Four fine-stranded copper ropes, 16 mm² each, lie side by side and carry 200 A between a moving contact arm and a fixed bar. Each end of the bundle needs a terminal.

What it must do:
- Be brazed to the arm's edge, which is 6 mm thick and straight for 14 mm beside the terminal, or to a flat bar 26.4 mm wide. The same piece serves both.
- Receive the ropes only after brazing, when they are resistance-welded in. Their PTFE insulation starts at the mouth and must stay cool, so a water-cooled jaw needs 10 mm of length there. The weld needs 8 mm more.
- Pass between housing walls 27 mm apart, on the arm while it swings.
- Clear a fixed iron keeper on that swing, whose nearest edge is 44.1 mm from the arm's pivot. The terminal begins 16 mm from the pivot along the arm, and the edge that it is brazed to lies 22 mm off the arm's middle line.

Make 12,000 a year.

A flat tube does this with no machining. It gives the ropes a closed pocket and the braze a flat outside, and it is simply sawn from drawn ETP copper and silver plated.

The section is 25 × 7 mm with a 1.5 mm wall. At 25 mm it keeps 1 mm from each housing wall. The bore of 22 × 4 mm has about 86 mm²; the ropes' 64 mm² fill three quarters of it, so the strands can be pushed in loose and are pressed together as they are welded.

Length follows from the two jobs: 10 mm for the cooled jaw and 8 mm for the weld make 18 mm.

The keeper decides the sleeve's place on the arm. Begun 16 mm from the pivot, its far outer edge would lie 34 mm along the arm and 29 mm off the middle line, swing at 44.7 mm and strike the keeper by about 0.6 mm. The arm's designer is therefore asked to move the sleeve's place 4 mm toward the pivot, to begin 12 mm from it: the edge then swings at 41.7 mm and clears by 2.4 mm. The sleeve itself stays as it is, and the ropes between the two terminals become 4 mm shorter. Until its place is moved, no sleeve may be brazed to an arm.

The tighter joint is on the arm. Begun at 12 mm, the sleeve lies on the straight edge with all its 18 mm, and 18 × 6 mm of contact carries the 200 A at 1.9 A/mm², no more than a copper conductor of that size bears. On the bar the sleeve's whole flat side is brazed. The outer corners have a 3 mm radius.

The part in build123d (millimetres):

```python
"""Lead sleeve. Flat tube, brazed empty to the arm or the load bar. Only then are the ropes' stripped ends resistance-welded in its far end."""

from build123d import *

SLEEVE, SLEEVE_WALL, SLEEVE_R, SLEEVE_L = (25, 7), 1.5, 3, 18  # the far 8 mm are welded; a water-cooled jaw grips the 10 at the mouth
CUT = Mode.SUBTRACT

with BuildPart() as sleeve:
    with BuildSketch(Plane.YZ):
        RectangleRounded(*SLEEVE, SLEEVE_R)
        RectangleRounded(*(size - 2 * SLEEVE_WALL for size in SLEEVE), SLEEVE_R - SLEEVE_WALL, mode=CUT)
    extrude(amount=SLEEVE_L)

result = sleeve.part
```
